Two wiring harnesses meet inside the hollow shoulder of a robot arm. This part holds their nine connectors so that a dealer can unplug them through a round window.
- It stands on a machined seat, on two M5 threads 28 mm apart.
- Twelve M12 bolt heads, 18 mm across and 12 mm high, stand on the same seat, in a circle of 140 mm under the window. The middle of the nearest is 31.6 mm from the midpoint of the threads, measured along their line.
- The window's cover lies 72.8 mm above the seat. The window is 172 mm across.
- Connectors: bought snap-in sockets, 16 x 9 mm, for a cut-out of 16.2 x 9.2 mm in a 2 mm panel. Their plugs push in parallel to the seat.
- All nine must be reachable at once, with room for fingers or a tool between seat and window.
- Load: plugging by hand, and the robot's own shaking.
- Dry room, bare leads nearby, so no sharp edges.
- 300 pieces a year.

The sockets ask for a 2 mm panel standing square to the seat, which makes this an angle of S235 sheet: cut by laser, bent once, tumbled to take the edges off, and zinc plated.

The nine cut-outs form three rows of three, at 19 mm in height and 13 mm across. That leaves 2.8 and 3.8 mm of steel between them. The upright is 44 mm wide and 69 mm high, which keeps 3.8 mm clear of the cover.

The lowest cut-outs begin 10.9 mm above the seat. The bend ends at 4 mm, so it doesn't distort them.

The foot is short, with its two 5.5 mm holes 14 mm from the middle of the upright. Both screws can be reached from the window side before the sockets go in. The foot's end passes the nearest M12 head by 0.6 mm, and the play in its holes lets it shift by 0.25 mm.

The part in build123d (millimetres):

```python
"""Connector bracket. A plate folded along lines (x, angle) across its flat; a positive angle folds up, and x = 0 stays."""

import math
from collections import namedtuple
from build123d import *

UP = (0, 0, 1)
SIDE = Plane.XZ  # side view: sketch x and y are x and z, heights run toward -y
END = Plane.YZ  # end view: sketch x and y are y and z, heights run toward +x
DRAFT = 1.5
STOCK = 3  # on cast faces that are machined
EDGE_BREAK, EDGE_STRAY = 0.8, 1  # the chamfer where such a face meets the cast skin, and how far it runs on past the skin as drawn


def facing(way, at=(0, 0, 0)):
    """The plane through a point that looks along way."""
    return Plane(origin=at, z_dir=way, x_dir=(0, 1, 0) if abs(Vector(way).X) > 0.9 else (1, 0, 0))


def box_outline(x0, x1, y0, y1, r):
    return [(x1 - r, y0 + r, r), (x1 - r, y1 - r, r), (x0 + r, y1 - r, r), (x0 + r, y0 + r, r)]


def centred_box(x, y, size, r):
    return box_outline(x - size[0] / 2, x + size[0] / 2, y - size[1] / 2, y + size[1] / 2, r)


def arcs_of(outline, inset=0):
    """An outline is a band laid anticlockwise round circles (x, y, r), a hollow where r is negative. Gives each circle's arc: start, middle, end, centre, radius."""
    circles, headings, out = [(x, y, r - inset) for x, y, r in outline], [], []
    for (x0, y0, r0), (x1, y1, r1) in zip(circles, circles[1:] + circles[:1]):
        headings.append(math.atan2(y1 - y0, x1 - x0) - math.asin((r1 - r0) / math.hypot(x1 - x0, y1 - y0)))
    for (x, y, r), come, go in zip(circles, headings[-1:] + headings, headings):
        turn = (go - come) % math.tau if r > 0 else -((come - go) % math.tau)
        out.append((*[(x + r * math.sin(a), y - r * math.cos(a)) for a in (come, come + turn / 2, go)], (x, y), r))
    return out


def outline_wire(outline, inset=0):
    if len(outline) == 1:
        return Wire.make_circle(outline[0][2] - inset, Plane(origin=outline[0][:2]))
    arcs = arcs_of(outline, inset)
    return Wire([e for a, b in zip(arcs, arcs[1:] + arcs[:1]) for e in (Edge.make_three_point_arc(*a[:3]), Edge.make_line(a[2], b[0]))])


def outline_face(outline, inset=0):
    return Face(outline_wire(outline, inset))


def drafted(outline, plane, start, end, edge=0, inset=0, draft=DRAFT):
    """The outline drawn from height start to end with draft, its far edge rounded."""
    taper = abs(end - start) * math.tan(math.radians(draft))
    solid = Solid.make_loft([Pos(0, 0, start) * outline_wire(outline, inset), Pos(0, 0, end) * outline_wire(outline, inset + taper)], ruled=True)
    if edge:
        solid = solid.fillet(edge, solid.edges().group_by(Axis.Z)[-1 if end > start else 0])
    return plane.location * solid


def turned(profile, way=UP, at=(0, 0, 0)):
    """A profile of (diameter, height) or (diameter, height, fillet) revolved about way."""
    face = Face(Wire.make_polygon([(p[0] / 2, 0, p[1]) for p in profile]))
    for d, h, r in (p for p in profile if len(p) == 3):
        face = face.fillet_2d(r, [face.vertices().sort_by_distance((d / 2, 0, h))[0]])
    return facing(way, at).location * Solid.revolve(face, 360, Axis.Z)


def rod(d, start, end, way=UP, at=(0, 0, 0)):
    return Solid.make_cylinder(d / 2, end - start, facing(way, at).offset(start))


Faced = namedtuple("Faced", "name way level outline high", defaults=[STOCK + 2])  # an open face
Rim = namedtuple("Rim", "name way level outline high", defaults=[STOCK + 2])  # a face that runs along an outline
Pocket = namedtuple("Pocket", "name way level outline high")  # a floor at level, with walls
Seat = namedtuple("Seat", "name way at d depth cored lead", defaults=[0, 0])  # a round pocket from its mouth; cored: the hole that is there
Reamed = namedtuple("Reamed", "name way points d depth past", defaults=[1.5])  # past: how far the drilling goes on beyond the reamer
Tapped = namedtuple("Tapped", "name way points m depth pitch hole", defaults=[None, None])  # hole: the depth of a drilling that goes on past the thread
Spotted = namedtuple("Spotted", "name way points d high")  # a flat seat for a head, at the points
Bored = namedtuple("Bored", "name way at d depth")  # a roughed hole that is finished from its far side, in line with another
Chamfered = namedtuple("Chamfered", "name way at d size")  # the mouth of such a hole
Broken = namedtuple("Broken", "name way level outline")  # the outer edge of a face, chamfered all round
Eased = namedtuple("Eased", "name way level outline")  # a straight edge, chamfered by a cone that runs beside it between two circles
PITCH = {3: 0.5, 4: 0.7, 5: 0.8, 6: 1, 8: 1.25, 10: 1.5, 12: 1.75}
CLEARANCE = {3: 3.4, 4: 4.5, 5: 5.5, 6: 6.6, 8: 9, 10: 11, 12: 13.5, 16: 18}
DRILL_POINT = 0.18  # height of a 140 degree point, in diameters
REAM_UNDER = 0.2


def view_of(way, level):
    """The top, side or end view that way looks out of, laid at that level."""
    plane = END if way[0] else SIDE if way[1] else Plane.XY
    return plane.offset(-level if way[1] else level)


def pilot_of(cut):
    """Diameter and depth of the hole that is drilled for a feature."""
    if isinstance(cut, Tapped):
        pitch = cut.pitch or PITCH[cut.m]
        return round(cut.m - pitch + 1e-6, 1), cut.hole or cut.depth + 2.5 * pitch
    return (cut.d - REAM_UNDER, cut.depth + cut.past) if isinstance(cut, Reamed) else (cut.d, cut.depth)


def cutters(cut):
    """What a feature takes away."""
    if isinstance(cut, (Faced, Rim, Pocket)):
        return [Solid.extrude(view_of(cut.way, cut.level) * outline_face(cut.outline, -2 * isinstance(cut, Rim)), Vector(cut.way) * cut.high)]
    if isinstance(cut, Seat):
        mouth = [(cut.d, -cut.lead), (cut.d + 2 * cut.lead, 0)] if cut.lead else [(cut.d, 0)]
        return [turned([(0, 0), (0, -cut.depth), (cut.d, -cut.depth), *mouth], cut.way, cut.at)]
    if isinstance(cut, Bored):
        return [rod(cut.d, -cut.depth, 0, cut.way, cut.at)]
    if isinstance(cut, Chamfered):
        return [turned([(0, 0), (0, -cut.size), (cut.d, -cut.size), (cut.d + 2 * cut.size, 0)], cut.way, cut.at)]
    if isinstance(cut, (Broken, Eased)):
        view = view_of(cut.way, cut.level)
        deep = -view.z_dir.dot(Vector(cut.way)) * (EDGE_BREAK + EDGE_STRAY)
        if isinstance(cut, Eased):
            return [drafted(cut.outline, view, 0, 0.9 * deep, draft=45)]
        return [drafted(cut.outline, view, deep, -deep / 4, 0, -EDGE_STRAY, 0) - drafted(cut.outline, view, 1.1 * deep, -deep / 2, 0, EDGE_BREAK - 1.1 * abs(deep), 45)]
    if isinstance(cut, Spotted):
        return [rod(cut.d, 0, cut.high, cut.way, p) for p in cut.points]
    (d, depth), size = pilot_of(cut), cut[3]
    step = [] if size == d else [(d, -cut.depth), (size, -cut.depth)][depth == cut.depth:]
    return [turned([(0, 0), (0, -depth - DRILL_POINT * d), (d, -depth), *step, (size, 0)], cut.way, p) for p in cut.points]


def machine(cuts):
    """Cuts the features into the part that is being built."""
    for cut in cuts:
        add(cutters(cut), mode=Mode.SUBTRACT)


Plate = namedtuple("Plate", "outline t windows cuts", defaults=[(), ()])


def round_holes(points, d):
    return [[(p[0], p[1], d / 2)] for p in map(tuple, points)]


def make_plate(plate):
    with BuildPart() as piece:
        with BuildSketch():
            add(outline_face(plate.outline))
            add([outline_face(w) for w in plate.windows], mode=Mode.SUBTRACT)
        extrude(amount=plate.t)
        machine(plate.cuts)
    return piece.part


def bend_of(t):
    """Inside radius and k factor: one thickness in sheet, half as much again in plate."""
    return (t, 0.38) if t <= 5 else (1.5 * t, 0.43)


def bend_allowance(t, angle=90):
    radius, k = bend_of(t)
    return math.radians(abs(angle)) * (radius + k * t)


def in_flat(t, run, bends):
    """Where a point lies in the flat that is so far along the middle of the sheet, past so many square bends; a bend's own line is past half of it."""
    return run - bends * (2 * bend_of(t)[0] + t - bend_allowance(t))


COUPLER = (16, 9)
RACK_T = 2
RACK_W = 44
RACK_FOOT = 14
RACK_H = 69
RACK_PITCH = (19, 13)
RACK_BOLTS, RACK_SLOTS = [(0, k * 14, 0) for k in (1, -1)], [(RACK_PITCH[0] * i, RACK_PITCH[1] * j) for i in (1, 2, 3) for j in (-1, 0, 1)]
RACK_BENDS = [(in_flat(RACK_T, RACK_FOOT, 0.5), 90)]
RACK = Plate(box_outline(-7, in_flat(RACK_T, RACK_FOOT + RACK_H - RACK_T / 2, 1), -RACK_W / 2, RACK_W / 2, 2), RACK_T,
             [*round_holes(RACK_BOLTS, CLEARANCE[5]), *(centred_box(in_flat(RACK_T, RACK_FOOT + high - RACK_T / 2, 1), y, (COUPLER[0] + 0.2, COUPLER[1] + 0.2), 1) for high, y in RACK_SLOTS)])
plate = RACK
bends = RACK_BENDS

flat, t, radius = make_plate(plate), plate.t, bend_of(plate.t)[0]
with BuildPart() as piece:
    for side in (1, -1):
        place, start = Location(), 0
        for x, angle in sorted((b for b in bends if b[0] * side > 0), key=lambda b: abs(b[0])) + [(side * 2000, 0)]:
            near, far = (x + k * side * bend_allowance(t, angle) / 2 for k in (-1, 1))
            leg = flat & Solid.make_box(abs(near - start), 4000, t, Plane((min(near, start), -2000, 0)))
            add(place * leg)
            if angle:
                hinge = Axis((near, 0, t + radius if angle > 0 else -radius), (0, -side if angle > 0 else side, 0))
                add(place * Solid.revolve(leg.faces().sort_by(Axis.X)[-1 if side > 0 else 0], abs(angle), hinge))
                place, start = place * Pos(hinge.position) * Rot(0, -side * angle, 0) * Pos(-hinge.position) * Pos(near - far, 0, 0), far

result = piece.part
```
